The vacuum ejector and the manifold of a robot's suction tool ride together on top of a frame bar. This piece carries them. Origin: on the bar's centreline; y along the bar, x across it.

- The bar is 30 mm wide, with an 8 mm slot along its centreline that accepts M6 nuts.
- Ejector, 190 g: body 72 × 24 mm, centred at x = -24, with M4 holes at y = ±18.
- Manifold, 95 g: 15 mm wide and 142 mm long, centred at x = 47, with M4 holes at y = ±65.
- A short tube joins the two, so their spacing must hold.
- Both are changed from above, on the robot.
- The tool accelerates hard, and its weight is taken from the payload.
- 300 a year.

Both units are light but sit on either side of the bar, so they need one stiff, flat base. A 5 mm plate of 6061-T6 does it, laser cut, with no bends.

Two M6 screws at y = ±35 hold it to nuts in the bar's slot. They lie outside the ejector's 24 mm body, so a key reaches them with the ejector mounted, though its silencer must first be unscrewed from above one of them. The four M4 holes for the units are tapped in the plate. Five millimetres give about seven turns, and nothing has to be held from below when a unit is changed.

The outline follows the load. The main field is 88 mm wide, enough for the ejector's screws and the bar screws. Only the strip under the manifold, from x = 38 to 56, widens to 144 mm to reach its end screws. A full rectangle would add metal that carries nothing. The plate stops at x = -36, just past the ejector's screws, and lets the rest of that body overhang.

CAD program (OpenSCAD, mm):

```openscad
// Valve plate.

$fn = 96;

eps = 0.01;

CLEAR = 6.6;  // M6 clearance
THREAD = 4;  // M4
VALVE_PLATE = 5;
VALVE_PLATE_HALF = [[-36, 44, 8], [38, 44, 4], [38, 72, 4], [56, 72, 4]];
VALVE_PLATE_BOLTS = [[0, -35], [0, 35]];
EJECTOR_X = -24;
EJECTOR_BOLTS = [[0, -18], [0, 18]];
MANIFOLD_X = 47;
MANIFOLD_BOLTS = [[0, -65], [0, 65]];

function xy(p) = [p[0], p[1]];
function unit(v) = v / norm(v);

// The arc that rounds a corner between its neighbours.
function corner(before, at, after, r) =
    let (
        back = unit(before - at),
        on = unit(after - at),
        half = acos(back * on) / 2,
        centre = at + unit(back + on) * r / sin(half),
        start = at + back * r / tan(half) - centre,
        from = atan2(start[1], start[0]),
        sweep = sign(cross(on, back)) * (180 - 2 * half),
        steps = ceil($fn * abs(sweep) / 360)
    )
    [for (i = [0:steps]) centre + r * [cos(from + sweep * i / steps), sin(from + sweep * i / steps)]];

// A face through corners [x, y, r]; r rounds the corner.
module rounded_polygon(points) {
    n = len(points);
    polygon([
        for (i = [0:n - 1])
            each corner(xy(points[(i + n - 1) % n]), xy(points[i]), xy(points[(i + 1) % n]), points[i][2])
    ]);
}

// An outline from its corners on the +y side, given along x.
function both_sides(half) = concat(
    [for (p = half) [p[0], -p[1], p[2]]],
    [for (i = [len(half) - 1:-1:0]) half[i]]
);

function shifted(points, x = 0, y = 0) = [for (p = points) p + [x, y]];

module drill(points, d, depth) {
    for (p = points)
        translate([p[0], p[1], -eps])
            cylinder(d = d, h = depth + 2 * eps);
}

VALVE_THREADS = concat(shifted(EJECTOR_BOLTS, EJECTOR_X), shifted(MANIFOLD_BOLTS, MANIFOLD_X));

difference() {
    linear_extrude(VALVE_PLATE)
        rounded_polygon(both_sides(VALVE_PLATE_HALF));
    drill(VALVE_PLATE_BOLTS, CLEAR, VALVE_PLATE);
    drill(VALVE_THREADS, THREAD, VALVE_PLATE);
}
```
